- Job: joins a shoulder strap's suspender clip to the flat front of a belt-mounted winch, on the wearer's left.
- Datum: the inboard of two M3 screws in that face. The other is 52.5 outboard and 11 lower. Both also hold the winch's covers.
- Clip: the middle of its wire bail is 44 outboard, 42 up and 6 in front of the face. The clip hangs from it, its top leaning 15° outboard.
- Clip's jaws: 23 wide; the mouth runs from 22 to 40 below the bail and shuts to 2.5. From 22 to 35 below the bail, the front jaw has a pocket 1.2 deeper.
- The rear jaw reaches 3 behind the mouth's middle.
- Load: 80 N up the strap at each step, 152 N at most; the strap leans 14° back toward the body.
- Sweat and rain; the clip is opened daily.
- 20 a year.

A clip that only pinches a smooth plate can slip, so I give it something to hook behind. The tongue is 22 mm wide and 2.5 mm thick, with a head 1 mm higher over its upper 12 mm. The clip's teeth shut below the head, which takes 152 N on 22 mm², or 6.9 MPa.

The tongue's middle stands 6 mm off the winch, in line with the bail. Behind it I mill away everything down to the face, which leaves 4.75 mm for the rear jaw. At the tongue's root the strap's lean gives 152 × sin 14° × 41 = 1,510 N·mm, or about 66 MPa. 6061-T6 carries that easily.

A 2.5 mm plate joins the tongue to both screws, so the pull reaches both covers. The piece is milled from flat bar, since tongue, head and plate lie at different heights, and anodised black against sweat.

CAD program (CadQuery, mm):

```python
"""Left strap anchor. A plate under the two front screws, with a headed tongue for the suspender clip.
x, also called u, runs outboard, y toward the body and z up; the inboard screw meets the winch's face at (-25, -29, 0)."""

import math
import cadquery as cq

M3_CLEAR = 3.4
HOUSING_FRONT = -29
FRONT_SCREWS = [(-25, 0), (27.5, -11)]  # u, z
ANCHOR_T, ANCHOR_PAD, ANCHOR_BAR, ANCHOR_EAR, ANCHOR_R = 2.5, (-35, -11, -13, 14), -1, 6, 2.5  # pad: u and z from, to; bar: z of its top
TONGUE_W, TONGUE_T, TONGUE_Y, BRIDGE_Y, HEAD_Y, HEAD_RISE = 22, 2.5, (-50, -23), -41, -35, 1  # inside the clip
TAB_AT = (19, -35, 42)
TAB_SLANT = 15


def sin(degrees):
    return math.sin(math.radians(degrees))


def cos(degrees):
    return math.cos(math.radians(degrees))


def anchor_jaws():
    """The middle of the left clip's jaws, in the winch."""
    return cq.Plane(origin=TAB_AT, xDir=(cos(TAB_SLANT), 0, -sin(TAB_SLANT)), normal=(0, -1, 0))


def slab(x, y, z):
    """A block in the frame of the clip's jaws."""
    return (
        cq.Workplane(anchor_jaws())
        .workplane(offset=z[0])
        .center((x[0] + x[1]) / 2, (y[0] + y[1]) / 2)
        .rect(x[1] - x[0], y[1] - y[0])
        .extrude(z[1] - z[0])
    )


def anchor_plate():
    """Pad, bar, tongue and ear, on the housing's face."""
    u0, u1, z0, z1 = ANCHOR_PAD
    (ear_u, ear_z), half, jaws = FRONT_SCREWS[1], TONGUE_W / 2, anchor_jaws()
    foot = (ANCHOR_BAR - TAB_AT[2] - half * sin(TAB_SLANT)) / cos(TAB_SLANT)
    reach = (ear_u + ANCHOR_EAR - TAB_AT[0] - BRIDGE_Y * sin(TAB_SLANT)) / cos(TAB_SLANT)
    corners = [(reach, BRIDGE_Y), (half, BRIDGE_Y), (half, TONGUE_Y[1]), (-half, TONGUE_Y[1]), (-half, foot)]
    shoulder, *tongue = [(p.x, p.z) for p in map(jaws.toWorldCoords, corners)]
    pad = [(u1, ANCHOR_BAR), (u1, z1), (u0, z1), (u0, z0)]
    plate = (
        cq.Workplane("XZ", origin=(0, HOUSING_FRONT, 0))
        .polyline([*pad, (u1, z0), (ear_u + ANCHOR_EAR, ear_z - ANCHOR_EAR), shoulder, *tongue])
        .close()
        .extrude(ANCHOR_T)
        .edges("|Y and >X")
        .fillet(ANCHOR_EAR - 0.5)
    )
    for u, z in [*pad, *tongue[1:]]:
        corner = cq.selectors.NearestToPointSelector((u, HOUSING_FRONT - ANCHOR_T / 2, z))
        plate = plate.edges(corner).fillet(ANCHOR_R)
    return plate


stand_off = HOUSING_FRONT - TAB_AT[1]
tongue = (
    slab((-TONGUE_W / 2, TONGUE_W / 2), TONGUE_Y, (ANCHOR_T - stand_off, TONGUE_T / 2 + HEAD_RISE))
    .edges("|Y")
    .fillet(ANCHOR_R)
)
screw_holes = (
    cq.Workplane("XZ", origin=(0, HOUSING_FRONT, 0))
    .pushPoints(FRONT_SCREWS)
    .circle(M3_CLEAR / 2)
    .extrude(ANCHOR_T)
)

result = (
    anchor_plate()
    .union(tongue)
    .cut(slab((-TONGUE_W, TONGUE_W), (TONGUE_Y[0], HEAD_Y), (TONGUE_T / 2, stand_off)))  # seat of the clip's teeth
    .cut(slab((-TONGUE_W / 2 - 1, TONGUE_W), (BRIDGE_Y, 0), (-stand_off, -TONGUE_T / 2)))  # room for its rear jaw
    .cut(screw_holes)
)
```
